Design a short structural link for a toy robot's frame. It serves as an upright and as the cheek of a head hinge.

- Five connection points in a row, 8.0 mm apart, usable from both faces.
- Pins have 4.85 mm shanks with ribs at 4.98 mm, 5.9 mm collars that reach 0.65 mm into the face, and 5.2 mm lips that need room to open at the far face.
- Neighbours lie 8.0 mm away in every direction, and some turn past its end about the last hole.
- As an upright it is pinned at holes 1 and 2, and takes a 10 N hand push at hole 5.
- As a cheek it takes 30 mN m at an end hole, held by pins 8 and 24 mm away.
- 200,000 a year in this colour, four per robot.

The 8 mm spacing sets the outside: 7.4 mm wide and 7.8 mm thick, so neighbours clear. The ends are round about the last holes, with a 3.7 mm radius, so a link can turn beside another piece.

Each hole is 4.9 mm, with counterbores 6.2 mm wide and 0.8 mm deep at both faces. They take the collar on one side and the open lip on the other. At the holes 1.25 mm of wall remains on each side.

The upright is the harder case. A 10 N push 24 mm above hole 2 gives 240 N mm. The section through that hole has a modulus of about 18 mm³ in its weaker direction, across the thickness, so the stress is about 13 MPa, still low for ABS.

ABS is stiff and moulds true to size. The piece is injection moulded and parted at mid-thickness, with 0.6° of draft toward each face.

The part in CadQuery (millimetres):

```python
"""Beam 5."""

import cadquery as cq

GRID = 8
HOLE_D = 4.9
SINK_D = 6.2
SINK_H = 0.8
BEAM_W = 7.4
BEAM_T = 7.8
DRAFT = 0.6  # on deep walls


def turned(*profile):
    """A body of revolution about z from (radius, z) points."""
    return cq.Workplane("XZ").polyline(profile).close().revolve(360, (0, 0, 0), (0, 1, 0))


def pin_hole(length=BEAM_T, sink=SINK_D, bore=HOLE_D):
    """A straight bore between two drafted counterbores."""
    half = [(0, length / 2 + 0.2), (sink / 2 + 0.05, length / 2 + 0.2), (sink / 2, length / 2 - SINK_H), (bore / 2, length / 2 - SINK_H)]
    return turned(*half, *[(r, -z) for r, z in reversed(half)])


def beam(holes):
    body = (
        cq.Workplane("XY")
        .slot2D((holes - 1) * GRID + BEAM_W, BEAM_W)
        .extrude(BEAM_T / 2, taper=DRAFT)
        .mirror("XY", union=True)
    )
    pin = pin_hole().val()
    pins = cq.Workplane("XY").rarray(GRID, 1, holes, 1).eachpoint(lambda loc: pin.moved(loc))
    return body.cut(pins)


result = beam(5)
```
